A plastic cap closes the wiring space of a robot's elbow joint, and something must keep fat-laden air and wash water out of the seam between them. The housing's edge is flat, about 139 mm long and 105 mm wide outside, 4 mm broad at the sides and 5.7 mm at the two ends. At the end away from the arm's branch, though, a ring inside the casting rises past the edge and leaves only 4.5 mm of it free, and 3.6 mm on the bends beside that end. The cap's wall is 2 mm thick and follows that outline, but toward one end, where the arm branches off, it leans inward just above the seam. Screws pull the cap down until 1 mm is left between the two faces. Technicians take the cap off for service and put it back. 500 a year.

Cap and casting are both too uneven to seal face to face, and the cap is held at only a few points, so the seal must be soft. I use closed-cell silicone foam 1.5 mm thick. In the 1 mm gap it is squeezed by a third.

It is cut flat from self-adhesive sheet and stuck to the housing, so it stays put when the cap comes off. A moulded cord would need its own tool and a groove in the casting, for 500 pieces a year.

The ring follows the housing's outside and is 3.1 mm wide, which fits on the 4 mm edge and on the 3.6 mm that the casting's inner ring leaves free. Toward the branch it widens to 4.6 mm, because the leaning cap puts its rim further in there.

The model, in build123d:

```python
"""Medium cap gasket."""

from dataclasses import dataclass
from math import cos, hypot, radians, sin, sqrt, tan
from build123d import *

BAND_T = 2.5
FACET_SLOPE = 16
GASKET_T = 1.5
GASKET_W = 3.1
GASKET_NOSE = 1.5  # the gasket is so much wider at the branch, where the cap's rim draws in
GEAR_FACE = 3
FLANGE_BACK = -5
STANDOFF, CAP_POST, BOARD_T = 15, 25, 1.6
RING_T = 5
RING_GAP = 1.4
OUTPUT_RING_SET, MOTOR_RING_SET = 1, 0.3  # travel each way: with the board on, each ring is slid onto a 0.5 mm gauge on its head and locked
SEAL_W = 4
FET_T = 1
GAP_PAD = (36, 7, 1)


@dataclass(frozen=True)
class Core:
    """Shaft, brake, encoders and board, shared by the joints of one family"""
    name: str
    tube: float
    bore: float  # of the motor shaft
    steady: tuple  # bearing that centres the tube in the motor's code ring
    nose: float
    nose_seal: tuple  # outside, width
    front: tuple  # bearing: bore, outside, width
    rear: tuple
    rotor_seat: float
    flats: float
    circle: float  # of the brake screws and standoffs
    screw: float
    magnet: float  # height of the brake's magnet body
    board: float
    board_pins: tuple  # angles
    waves: int  # of the bearings' spring

    def __post_init__(self):
        vars(self).update(tail=self.rear[0] - 1, wave_circle=self.nose + 5, seal=self.front[1] + 1,
                          brake=self.circle + 5.5, board_flat=self.board / 2 - 4, nose_seal_at=GEAR_FACE - self.nose_seal[1])


@dataclass(frozen=True)
class Size:
    """One size of joint. z runs from its output seam toward the cap, x along its side branch."""
    name: str
    d: float
    rise: float  # seam to the branch's axis
    reach: float  # axis to the branch's seam
    cap_offset: float  # of the cap's 45 degree parting above the crossing of the axes
    top: float  # of the facet, on the axis
    facet: tuple  # from x, to x, half width
    drain: tuple  # of the notch by which a screw well runs out through the facet's edge: angle, length
    wall: float
    spigot: float
    seam_screws: int
    seam_length: int  # of those screws
    pin: tuple  # dowels of the gear: diameter, length
    key: float  # angle of the seam's dowel
    pin_turn: float  # angle of the gear's first dowel
    gear: tuple  # outside, length, width of the outer ring, bolt circle
    spline: tuple  # circular spline: outside, pitch diameter, width, bolt circle
    gear_ring: float  # bore of the O-ring between it and the output flange
    bolt: float
    bolts: int
    bolt_length: float
    plate: float
    motor: tuple  # stator, rotor, length, end winding
    shrink: float  # of the stator; about half is left when the carrier is 60 K warmer
    cup: float
    core: Core
    ratio: int
    bolt_sink: float = 0  # counterbores in the gear's outer ring, which keep its screws' heads behind the turning seal land

    def __post_init__(self):
        gear_end = GEAR_FACE + self.gear[1]
        plate_end = gear_end + self.plate
        shoulder = plate_end + self.plate
        bearing_at = plate_end - 2 - self.core.front[2]
        stator_at = plate_end + 2
        floor = stator_at + self.motor[2] + 1
        back = floor + self.plate + 1
        board_at = back + self.core.magnet + STANDOFF
        vars(self).update(r=self.d / 2, neck=self.d - 2 * BAND_T, bore=self.gear[0] + 0.5, barrel=self.d - 6.4, gear_end=gear_end,
                          plate_end=plate_end, shoulder=shoulder, back_screw=shoulder + 10, barrel_end=shoulder + 14,
                          stator_at=stator_at, iron_at=stator_at + self.motor[3], iron_end=floor - 1 - self.motor[3], floor=floor,
                          back=back, wave_end=GEAR_FACE + self.spline[2] - 1, magnet_end=back + self.core.magnet, board_at=board_at,
                          shaft_end=board_at - RING_GAP - self.core.steady[2] - 0.5 - MOTOR_RING_SET, ring_at=board_at + BOARD_T + RING_GAP,
                          tube_end=board_at + BOARD_T + RING_GAP + RING_T + OUTPUT_RING_SET, seal=self.spigot + 6, gear_pilot=self.spline[0] - 2, seam_ring=self.spigot - 0.5,
                          bearing_at=bearing_at, bearing_end=bearing_at + self.core.front[2], nose_at=bearing_at - SEAL_W - 3,
                          clock_pin=2 * self.plate + 8, bridge_top=board_at - FET_T - GAP_PAD[2],
                          post_end=board_at + BOARD_T + CAP_POST, flange_seat=FLANGE_BACK + self.bolt + 0.5, gear_seat=gear_end - self.gear[2] + self.bolt_sink)


LARGE_CORE = Core("Large", tube=15, bore=18, steady=(15, 21, 4), nose=20, nose_seal=(26, 4), front=(30, 42, 7), rear=(25, 37, 7), rotor_seat=34, flats=22,
                  circle=70, screw=3, magnet=10, board=80, board_pins=(150, 340), waves=4)
MEDIUM = Size("Medium", d=106, rise=77, reach=61, cap_offset=8, top=122, facet=(-47, 34, 43), drain=(), wall=4, spigot=88, seam_screws=24, seam_length=12, pin=(4, 10), key=292.5, pin_turn=0,
              gear=(90, 28, 16, 84), spline=(70, 51, 11, 62), gear_ring=53, bolt=3, bolts=12, bolt_length=30, plate=4, motor=(68, 44, 24, 5), shrink=0.1, cup=76, core=LARGE_CORE, ratio=121)


def parting(j):
    return Plane((0, 0, j.rise + j.cap_offset), x_dir=(1, 0, 1), z_dir=(-1, 0, 1))


def cap_outline(j, t, wall=0):
    """A cap's section, from its parting (t = 0) to its facet (t = 1)."""
    r, shift, (x0, x1, half), points = j.r - wall, j.cap_offset / 2, j.facet, []
    for angle in range(-180, 180, 15):
        c, s = cos(radians(angle)), sin(radians(angle))
        rim = sqrt(r * r - (shift * s) ** 2) - shift * hypot(c, 0.1 * s)
        full, length = (2.6, x1 - x0 - half - 1.3 * wall) if c > 0 else (2, half - wall)
        swell = (abs(c) ** full + abs(s) ** full) ** (-1 / full)
        bow = 0.35 * t + 0.65 * t * t
        share = bow + (t - bow) * max(c, 0)
        x = (rim * c - shift - 0.3 * wall * max(c, 0)) * (1 - share) + (x0 + half + length * swell * c) * share
        y = rim * s * (1 - share) + (half - wall) * swell * s * share
        points.append(Vector(x, y, (j.rise + j.cap_offset + x) * (1 - t) + (j.top - wall + x * tan(radians(FACET_SLOPE))) * t))
    return Face(Wire([Edge.make_spline(points, periodic=True, parameters=list(range(len(points) + 1)))]))


def gasket_edges(j):
    """Outer and inner edge of a cap's gasket, in the flat."""
    rim = parting(j).to_local_coords(cap_outline(j, 0)).edge()
    spots = [(rim @ (k / 48), Vector(0, 0, 1).cross(rim % (k / 48))) for k in range(48)]
    steps = (0, 0), (GASKET_W, GASKET_NOSE if j.core is LARGE_CORE else 0)
    return [Edge.make_spline([p + inward * (step + nose * min(inward.X, 0) ** 2) for p, inward in spots], periodic=True) for step, nose in steps]


j = MEDIUM

outer, inner = gasket_edges(j)
with BuildPart() as part:
    extrude(Face(Wire([outer]), [Wire([inner])]), GASKET_T, dir=(0, 0, 1))

result = part.part
```
